- Carries the plate table of a microplate washer along two rods under a deck. 300 a year.
- Datum: midway between the rods, at mid-length; x across, y along the travel, z up.
- Rods: 8 mm, at x ±42. Polymer sleeves, 10 outside and 10 long: two on the right rod, one on the left.
- Rubber buffers round the rods stand 196 apart; travel between them is 146.
- Table: underside at z 19, M4 screws at (±28, -11), 3 mm pins at (±28, 13).
- Deck: underside at z 14.5, with slots at x ±28, 10 wide and 188 long. A tray's rim lies at z -10.5.
- Belt: 6 wide at x 68, its back at z -3.75, held by a clamp with M3 screws at (59.5, ±6).
- Sensor flag: M3 at x 11 and 18, z 0, on the front face.
- Loads: 40 N from the belt, 10 N from a hand on the table. Salt drips.

The buffers and travel fix the length: 196 - 146 = 50 mm. The belt pulls 68 mm beside the middle, where the table and its plate resist it, and only the right rod's two sleeves keep the carriage from twisting. So they sit at the ends of their bore, 39 mm apart, and each takes up to 40 x 68 / 39 = 70 N. Over 8 x 10 mm that is 0.9 MPa, which a polymer sleeve bears easily.

I mill it from 6061 plate and anodise it against salt. Both 10 mm bores are reamed right through in one set-up, which keeps them parallel. The body is 18 high and leaves 4 mm over and under each bore.

Two blades rise from the body to the table. At 8 x 40 they keep 1 mm from the slots' sides and ends. Each has an M4 thread and a pin hole. Being one piece with the body, they need no joint that could shift the table.

An ear, 5.25 thick, reaches out under the belt. Its top lies at the belt's back, so the belt stays straight when clamped. A 36 x 24 window saves about 40 g. Its corners and the ear's roots have a radius of 8.5 for a stout cutter.

The part in build123d (millimetres):

```python
"""Carriage. Origin: midway between the rods."""

import functools
import math
from build123d import *

FRONT = (0, -1, 0)
HANGING = (Align.CENTER, Align.CENTER, Align.MAX)
CUT = Mode.SUBTRACT


def tan(degrees):
    return math.tan(math.radians(degrees))


def pair(middle, pitch):
    return [middle - pitch / 2, middle + pitch / 2]


PORT = 6.35  # 1/4-28 UNF fluid port
TAP_DRILL = {3: 2.5, 4: 3.3, 6: 5.0, PORT: 5.5}
DRILL_POINT, RUN_OUT, LEAD_IN, INSIDE_R = 118, 1.5, 0.4, 8.5
THREAD_DEEP = {3: 6, 4: 10, PORT: 6}
DOWEL_D = 3
DOWEL_L = 10
DOWEL_PROUD = 3
DOWEL_SEAT = DOWEL_L - DOWEL_PROUD + 1
BAY_X = 70
CARRIER_Z = 49
ROD_D = 8
ROD_PITCH = 84
ROD_Z = 30
BUSH_WALL = 1
CARRIAGE_W = 104
CARRIAGE_L = 50
CARRIAGE_H = 18
BLADE_T, BLADE_L, BLADE_PITCH, BLADE_SCREW, BLADE_PIN = 8, 40, 56, -11, 13
BELT_X = 138
BELT_Z = 33
BELT_OUT = 6.75
EAR_L, EAR_END, EAR_TOP = 24, BELT_X + 5, BELT_Z - BELT_OUT
CLAMP_SCREW_X = 129.5
CLAMP_SCREWS = 12
FLAG_HOLES = [11, 18]


def facing(point, way, x_dir=None):
    """A place whose z axis points the given way."""
    return Plane(point, x_dir=x_dir, z_dir=way).location


def turned(outline):
    """The half section of a round piece, as (radius, z) corners."""
    with BuildSketch(Plane.XZ) as section:
        with BuildLine():
            Polyline(outline, close=True)
        make_face()
    return section.sketch


@functools.cache
def drilled(d, depth, mouth=0):
    """A drilled hole down from z = 0, with its point and a lead-in."""
    with BuildPart() as hole:
        top = [(d / 2 + mouth, 0), (d / 2, -mouth)] if mouth else [(d / 2, 0)]
        revolve(turned([(0, 0), *top, (d / 2, -depth), (0, -depth - d / 2 / tan(DRILL_POINT / 2))]), Axis.Z)
    return hole.part


@functools.cache
def tapped(d, depth=None):
    """A blind tapped hole down from z = 0."""
    depth = depth or THREAD_DEEP[d]
    with BuildPart() as hole:
        add(drilled(TAP_DRILL[d], depth + RUN_OUT))
        Cylinder(d / 2, depth, align=HANGING)
    return hole.part


@functools.cache
def reamed(d, depth):
    """A reamed through hole down from z = 0, with a lead-in at both ends."""
    with BuildPart() as hole:
        r = d / 2
        revolve(turned([(0, 0), (r + LEAD_IN, 0), (r, -LEAD_IN), (r, LEAD_IN - depth), (r + LEAD_IN, -depth), (0, -depth)]), Axis.Z)
    return hole.part


def slab(x, y, z):
    """A block between two values on each axis."""
    return Solid.make_box(x[1] - x[0], y[1] - y[0], z[1] - z[0], Plane((x[0], y[0], z[0])))


BLADE_TOP = CARRIER_Z - ROD_Z
CARRIAGE_WINDOW = (36, 24)

low, ear = -CARRIAGE_H / 2, EAR_END - BAY_X
with BuildPart() as carriage:
    with BuildSketch(Plane.XY.offset(low)) as plan:
        Rectangle(CARRIAGE_W, CARRIAGE_L)
        Rectangle(ear, EAR_L, align=(Align.MIN, Align.CENTER))
        fillet([v for v in plan.vertices() if abs(v.X - CARRIAGE_W / 2) < 0.1 and abs(v.Y) < CARRIAGE_L / 2 - 1], INSIDE_R)
        RectangleRounded(*CARRIAGE_WINDOW, INSIDE_R, mode=CUT)
    extrude(amount=CARRIAGE_H)
    add(slab((CARRIAGE_W / 2, ear), pair(0, CARRIAGE_L), (EAR_TOP - ROD_Z, CARRIAGE_H)), mode=CUT)
    with BuildSketch():
        with GridLocations(BLADE_PITCH, 0, 2, 1):
            SlotOverall(BLADE_L, BLADE_T, rotation=90)
    extrude(amount=BLADE_TOP)
    with Locations(*[(x, BLADE_SCREW, BLADE_TOP) for x in pair(0, BLADE_PITCH)]):
        add(tapped(4), mode=CUT)
    with Locations(*[(x, BLADE_PIN, BLADE_TOP) for x in pair(0, BLADE_PITCH)]):
        add(drilled(DOWEL_D, DOWEL_SEAT, LEAD_IN), mode=CUT)
    with Locations(*[(CLAMP_SCREW_X - BAY_X, y, EAR_TOP - ROD_Z) for y in pair(0, CLAMP_SCREWS)]):
        Hole(1.5)
    with Locations(*[facing((x, -CARRIAGE_L / 2, 0), FRONT) for x in pair(0, ROD_PITCH)]):
        add(reamed(ROD_D + 2 * BUSH_WALL, CARRIAGE_L), mode=CUT)
    with Locations(*[facing((x, -CARRIAGE_L / 2, 0), FRONT) for x in FLAG_HOLES]):
        add(tapped(3), mode=CUT)

result = carriage.part
```
